- Holds a nearly flat cable pulley beside a round upright and turns the cable through 90°.
- Datum: the upright's axis; x forward, y away from the host gym.
- A strap round the upright has an outer radius of 41.1 mm over its front half. The part is welded to it.
- Pulley centre: x 103, y −53. The pulley hangs below on one M10 bolt, its hub against the underside and its middle 12.7 mm lower.
- A curved cable keeper is welded beneath, at radius 57 to 60 about the pulley's centre, from 100° to 165° counted from x towards y.
- Load: 2,670 N on the pulley, 45° forward and towards the host.
- Powder coated; visible from above.
- Yearly need: 1,500.

A flat plate above the pulley leaves the groove open for laying in the cable, and also covers some two fifths of the 110 mm wheel, on the upright's side. The rest lies open from above, and so does the place where the cable from the host meets the wheel, so the plate is no finger guard. I cut it from 6 mm S355 by laser.

An 82.2 mm round cut fits the strap. It touches over about 117°, which gives some 84 mm of weld. The outline then swells out past both ends of the keeper, so that the keeper's outer edge has metal above it all along.

The pull acts 12.7 + 3 = 15.7 mm below the plate's middle and bends it with 2,670 × 15.7 = 42 Nm. Through the hole nearest the load path, about 57 mm of plate remains. That gives 122 MPa in bending and 8 in tension, 130 in all, against 355.

The pulley's bolt hole is 11 mm. Two further holes of 14 perforate the plate. All free corners are rounded, since hands can reach them.

The part in OpenSCAD (millimetres):

```openscad
// Pulley shelf.

$fn = 192;

PLATE = 6;
THIN = 3;
M10_HOLE = 11;
MAST_D = 76.2;
TURN_PULLEY = [103, -53, 92];  // from the upright's foot, along its lean
STRAP_R = MAST_D / 2;
// x, y and, where the corner is rounded, its radius
SHELF = [[18, -25], [40, -36, 20], [78, -63, 30], [112, -77, 20], [129, -54, 20], [113, -14, 80], [85, 24, 80], [48, 55, 40], [14, 58, 8], [14, 25]];
SHELF_HOLES = [[70, -13, 14], [48, 31, 14]];
eps = 0.01;

holes = concat(SHELF_HOLES, [
    [TURN_PULLEY.x, TURN_PULLEY.y, M10_HOLE],
    [0, 0, 2 * (STRAP_R + THIN)]
]);

function xy(c) = [c.x, c.y];
function unit(v) = v / norm(v);

// Arc of radius r that rounds corner p between its neighbours a and b
function fillet(a, p, b, r) =
    let (
        u = unit(a - p),
        v = unit(b - p),
        half = acos(u * v) / 2,
        centre = p + unit(u + v) * r / sin(half),
        start = p + u * r / tan(half) - centre,
        from = atan2(start.y, start.x),
        sweep = sign(cross(v, u)) * (180 - 2 * half),
        steps = ceil(abs(sweep) * $fn / 360)
    )
    [for (i = [0 : steps])
        let (t = from + sweep * i / steps)
        centre + r * [cos(t), sin(t)]];

function rounded(corners) =
    let (n = len(corners))
    [for (i = [0 : n - 1])
        let (c = corners[i])
        each len(c) > 2
            ? fillet(xy(corners[(i + n - 1) % n]), xy(c), xy(corners[(i + 1) % n]), c[2])
            : [c]];

difference() {
    linear_extrude(PLATE)
        polygon(rounded(SHELF));

    for (h = holes)
        translate([h.x, h.y, -eps])
            cylinder(d = h[2], h = PLATE + 2 * eps);
}
```
